At the front of a robot's elbow a hollow reducer turns the forearm. One ring should close the gap round its output and hold the shaft seal. Measure forward from the front face of the reducer's flange.

- Housing: a bore of 147.4 mm round the flange; its mouth is at 30.
- Reducer: flange 147 diameter, 11 thick, with twelve 5.5 mm holes on a 132 circle, over M5 threads 13 deep in the housing. Its fixed body, 115 diameter, stands out to 13.
- Turning collar: 90 diameter from 14 to 31.5, then a disc of 140.
- Seal: bought, 90 × 110 × 12, pressed in from the front.

The reducer is held only through this ring, against a peak torque of 216 N m and about 210 N m of tilt at rest. Dust and washing water come from outside, grease from inside. Yearly need: 400.

One piece does two jobs here: it seats the seal, and it passes the screws' clamp on to the reducer's flange. Turned 6061-T6 is stiff enough for both and light at the elbow.

The ring is 147.3 mm outside and 30 long, so the housing's bore centres it and its face ends flush, 1.5 mm short of the collar's disc. At the back a bore of 116 clears the reducer's body. In front a 110 mm seat, 12 deep, takes the seal against a 3 mm lip. The ring has 0.1 mm of play in the housing and no O-ring, so water could pass its rim and the screws. Liquid gasket on both faces of the reducer's flange, laid unbroken inside the circle of screws, shuts that way to water and grease.

The twelve screws sit in counterbores 12 mm deep. Each then clamps 18 mm of ring and 11 of flange, almost six diameters, so it stretches enough to stay tight. The loads ask little of them: torque 216 / 0.066 / 12 ≈ 270 N each, and tilt 4 × 210 / (12 × 0.132) ≈ 530 N of pull on the worst one. Between the counterbores and the seal's seat 6 mm of wall remains, which keeps the seat round when the screws are tightened.

The model, in CadQuery:

```python
"""Seal ring."""

import cadquery as cq

LEAD_IN = 0.6  # chamfer on bores and spigots
CLEAR = {3: 3.4, 4: 4.5, 5: 5.5, 6: 6.6, 8: 9, 10: 11, 12: 13.5, 16: 17.5}
COUNTERBORE = {3: 6.5, 4: 8, 5: 10, 6: 11, 8: 15, 10: 18, 12: 20}

WAVE_4_FLANGE = 147
WAVE_4_PCD = 132

outer = (WAVE_4_FLANGE + 0.3) / 2

# Points (radius, z) of the turned section
SEAL_RING = [
    (58, 0.5),
    (58 + 0.5, 0),
    (outer - LEAD_IN, 0),
    (outer, LEAD_IN),
    (outer, 30 - 0.5),
    (outer - 0.5, 30),
    (55 + LEAD_IN, 30),
    (55, 30 - LEAD_IN),
    (55, 18),
    (50, 18),
    (50, 15),
    (58, 15),
]

piece = cq.Workplane("XZ").polyline(SEAL_RING).close().revolve(360, (0, 0, 0), (0, 1, 0))

result = (
    piece.copyWorkplane(cq.Workplane("XY", origin=(0, 0, 30)))
    .polarArray(WAVE_4_PCD / 2, 0, 360, 12)
    .cboreHole(CLEAR[5], COUNTERBORE[5], 12, 30)
)
```
